Round the propeller of a small boat's thruster goes a duct that guards the blades and speeds the water up about 1.65 times before it leaves. Measured aft from the duct's front plane on the shaft's axis, an 88 mm propeller with a 26 mm hub turns from 18 to 40 mm, and a tail cone with vanes lies from 44 to 78 mm; a carrier's feet end at a radius of 45.7 mm from 2 to 14 mm, with radial M3 threads at 8 mm, one at the bottom and one 60 degrees to either side. The hull arches over it at a radius of 49.6 mm, the load is at most 150 N along the axis, it lives in sun, salt water and the odd knock from a stone, and 600 a year are wanted.

At 600 a year a mould pays. I use ASA, which stands sunlight, with a 3 mm wall that grows to 4 mm at the mouth.

The outside is 98 mm across, which leaves 0.6 mm to the hull. The bore is 92 mm at the front and about 91 mm over the blades, so their tips clear it by at least 1.5 mm. Between bore and hub the water has about 6,000 mm²; a 68 mm mouth has 3,630, which gives the 1.65 times. A rounded shoulder leads down to a short, nearly straight neck, and the duct ends level with the cone's tip at 78 mm.

Inside and outside both narrow toward the mouth, so a plain core draws out forward and the mould needs no slides. The cross holes are drilled afterwards: three countersunk for M3, so that no head stands out into the flow, and two of 4 mm in the sides. Shared by three screws, 150 N bears on about 8 mm² of countersink each, some 6 MPa.

CAD program (build123d, mm):

```python
"""Duct. In the solid z = 0 is its front plane, z runs forward and y up.
The stations among the constants run forward too, but from a point on the axis 28 mm aft of that plane."""

import math
from build123d import *

DRAFT = math.tan(math.radians(3))
DUCT_R, DUCT_WALL, DUCT_FRONT, DUCT_KNEE, OUTLET, OUTLET_R = 49, 3, 28, -13, -50, 34
OUTLET_NECK, OUTLET_LIP, NECK_BLEND = 8, 4, 6  # the short straight mouth behind the duct's shoulder
HOUSING_AFT = 30
CAP_FLANGE = 4
DUCT_ANGLES, DUCT_VENT = (210, 270, 330), (-5, 4)  # the duct's screws are reached from below; station and diameter of its two side holes
SPIDER_T = 12
SPIDER_AT = HOUSING_AFT - CAP_FLANGE - SPIDER_T
HIGH = (Align.CENTER, Align.CENTER, Align.MAX)
SUNK_HEAD = {3: (6.72, 1.86, 2), 4: (8.96, 2.48, 2.5)}
CLEARANCE = {3: 3.4, 4: 4.5, 5: 5.5, 6: 6.6}


def radial(angle, radius, z):
    """The plane at which a screw enters toward the shaft; 90 is the top."""
    way = Vector(math.cos(math.radians(angle)), math.sin(math.radians(angle)))
    return Plane(way * radius + Vector(0, 0, z), (0, 0, 1), way)


def nozzle(wall):
    """The outside of the duct, or at its wall the inside, as a solid; z = 0 is its front."""
    knee, end = DUCT_KNEE - DUCT_FRONT, OUTLET - DUCT_FRONT
    r, mouth = DUCT_R - wall + knee * math.tan(math.radians(0.7)), OUTLET_R + OUTLET_LIP * (not wall)
    neck = Vector(mouth + OUTLET_NECK * DRAFT, end + OUTLET_NECK + wall / 3)
    with BuildPart() as body:
        with BuildSketch(Plane.XZ) as profile:
            with BuildLine():
                side = Polyline(neck, (mouth, end), (0, end), (0, 0), (DUCT_R - wall, 0), (r, knee))
                TangentArc(side @ 1, side @ 0, tangent=side % 1)
            make_face()
            fillet(profile.vertices().sort_by_distance(neck)[0], NECK_BLEND + wall)
        revolve(axis=Axis.Z)
    return body.part


DUCT_SCREW_Z = SPIDER_AT + SPIDER_T / 2 - DUCT_FRONT
DUCT_SCREW_R = DUCT_R - 0.3
DUCT_VENTS = [radial(a, DUCT_SCREW_R, DUCT_VENT[0] - DUCT_FRONT) for a in DUCT_ANGLES[::2]]


def duct_blank():
    with BuildPart() as duct:
        add(nozzle(0))
        fillet(duct.edges().filter_by(GeomType.CIRCLE).sort_by(Axis.Z)[0], 2)
        add(nozzle(DUCT_WALL), mode=Mode.SUBTRACT)
    return duct.part


head = SUNK_HEAD[3][0] / 2
with BuildPart() as duct:
    add(duct_blank())
    with Locations(*(radial(a, DUCT_SCREW_R, DUCT_SCREW_Z) for a in DUCT_ANGLES)):
        Cylinder(CLEARANCE[3] / 2, 2 * DUCT_WALL + 2, mode=Mode.SUBTRACT)
        with Locations((0, 0, 1)):
            Cone(0, head + 1, head + 1, align=HIGH, mode=Mode.SUBTRACT)
    with Locations(*DUCT_VENTS):
        Cylinder(DUCT_VENT[1] / 2, 2 * DUCT_WALL + 2, mode=Mode.SUBTRACT)

result = duct.part
```
